A gripper's oil lines divide in a distributor block that rides on the hand. It needs a seat on top of the hand's frame.

Datum is the middle of the distributor block, x forward and y to the left:

- The frame offers two steel tubes of 3 mm wall, with flat tops at one height. Below the datum each tube is about 30 mm wide and centred at y = ±52; its corners are rounded by 5 mm, which leaves a flat about 20 mm wide. The tubes run forward and converge by 8° each.
- The block is 50 mm long, 110 mm wide and 48 mm high. Two M6 × 55 screws go down through it at x = −16, y = ±46.
- The tubes must stay closed, so that no water gets in.
- Hoses tug at the block as the hand rolls.

A single piece is wanted.

The screws come down right above the tubes, where no nut can be fitted and the wall mustn't be pierced. The thread therefore has to be in the seat itself. The screws reach 55 − 48 = 7 mm below the block, so a plate 8 mm thick takes them fully and their tips stay off the tubes.

The plate bridges both tubes. At 130 mm width its ends lie on their flats for about 20 mm each, enough for a weld across each tube at the plate's front and rear edges, and the convergence hardly changes that over its length of 60 mm. It extends 5 mm beyond the block in front and behind and 10 mm at the sides.

It is laser-cut from S235 with rounded corners. The two M6 holes are drilled and tapped before it is welded on.

The model, in FreeCAD:

```python
"""Palm shelf."""

import FreeCAD as App
import Part
from FreeCAD import Vector

PALM_SHELF = (60, 130, 8)
TEE_BOLTS = [(-16, side * 46) for side in (1, -1)]

length, width, thickness = PALM_SHELF
shelf = Part.makeBox(length, width, thickness, Vector(-length / 2, -width / 2, 0))
shelf = shelf.makeFillet(4, [e for e in shelf.Edges if e.BoundBox.ZLength > thickness / 2])

bolt_holes = [Part.makeCylinder(6 / 2, thickness + 2, Vector(x, y, -1)) for x, y in TEE_BOLTS]

result = shelf.cut(bolt_holes)
Part.show(result)
```
